Keep water jets and dust out of the joint between a motor's terminal box and the flat top of its case, to IP65. Measure from the centre of the box.

The box is 65 square with 3 mm corner radii. Under it a solid pad, 58 square with the same radii, stands 1.2 mm proud and sits metal to metal on the case, so the gap round the pad is always 1.2. All screws and lead openings are inside the pad. The case's flat is 91 wide.

The joint is opened seldom, but it runs at up to 117 °C for years. One goes in each motor, 400 a year.

The metal pad sets the gap, so the gasket's thickness alone decides its squeeze. Sheet of 1.5 mm closes to 1.2, which is 20%: enough to seal, and no screw can crush it further.

Silicone keeps its spring at 117 °C.

The frame is 65 square outside, flush with the box. Its opening is 58.4 square, 0.2 mm off the pad on each side, so it drops over the pad and is centred by it. That leaves a sealing band 3.3 wide all round. It needs no holes, because every screw lies inside the pad.

A flat frame like this is laser-cut from sheet, with no tool to pay for at 400 a year.

The part in build123d (millimetres):

```python
"""Base gasket."""

from build123d import *

BOX_W = 65
BOX_CORNER_R = 3
GASKET_T = 1.5
BOX_PAD_W = 58
GASKET_PLAY = 0.2
CUT = Mode.SUBTRACT


def box_pad(grow=0):
    return BOX_PAD_W + 2 * grow, BOX_PAD_W + 2 * grow, BOX_CORNER_R + grow


with BuildPart() as gasket:
    with BuildSketch():
        RectangleRounded(BOX_W, BOX_W, BOX_CORNER_R)
        RectangleRounded(*box_pad(GASKET_PLAY), mode=CUT)
    extrude(amount=GASKET_T)

result = gasket.part
```
